One side wall of an aluminium waveguide carrying 10 kW of microwaves has to be cooled. This part brings the water to it.

- It is brazed to the wall's outside, which is flat and 56 mm high. Datum: an upright axis through the guide's middle, 50 mm inside that face.
- Along the guide there is room from 186 mm before the axis to 108 mm behind it, less 23 mm at each end for a hose elbow.
- Two upright M8 bolts pass 9 mm outside the wall's face, 28 mm before and behind the axis. They can't be moved.
- Water: 6.5 L/min at 4 bar, in at one end and out at the other, through G1/8 fittings with 6 mm of thread
- No joint may open toward the guide.
- Needed: 100 a year

A plain bar with one straight hole has no joint that could leak. I saw it 200 mm long from 6061 flat bar, 40 × 25 mm, mill it to 34 × 24 mm, and braze a 24 mm side to the wall. Heat treatment after the braze brings the strength back.

The two bolts stand where the water would best run, close to the wall. I let them pass through the bar in 9 mm holes and put the water outside them, 23 mm from the wall. That leaves 5 mm of metal between water and bolt hole. Aluminium conducts well enough to bridge the distance.

The water hole is 8.8 mm, the tap drill for G1/8, so the same bore is simply threaded 9 mm deep at each end. At 6.5 L/min the water moves at 1.8 m/s. A hole 200 mm long is drilled from both ends, to meet in the middle.

CAD program (CadQuery, mm):

```python
"""Water bar. Cools the guide's left wall; its origin lies on the water's bore, 73 mm left of the axis through the guide's middle."""

import cadquery as cq

G18 = 9.73  # pipe threads, ISO 228
PITCHES = {G18: 0.907}
GUIDE_W = 100
TIE_X = 59
TIE_Y = (-28, 28)
WATER_BAR = (34, 24)
WATER_BAR_X = -73
WATER_BAR_Y = (-145, 55)


def core(thread):
    """The tap drill."""
    return round(thread - PITCHES[thread] + 0.01, 1)


side = -GUIDE_W / 2 - WATER_BAR_X
bar = (
    cq.Workplane("XY")
    .box(WATER_BAR[0], WATER_BAR_Y[1] - WATER_BAR_Y[0], WATER_BAR[1], centered=(False, False, True))
    .translate((side - WATER_BAR[0], WATER_BAR_Y[0], 0))
)
bar = bar.faces("<Y").workplane(origin=(0, 0, 0)).cboreHole(core(G18), G18, 9)
bar = bar.faces(">Y").workplane(origin=(0, 0, 0)).hole(G18, 9)
bar = (
    bar.faces(">Z")
    .workplane(origin=(0, 0, 0))
    .pushPoints([(-TIE_X - WATER_BAR_X, y) for y in TIE_Y])
    .hole(9)
)

result = bar
```
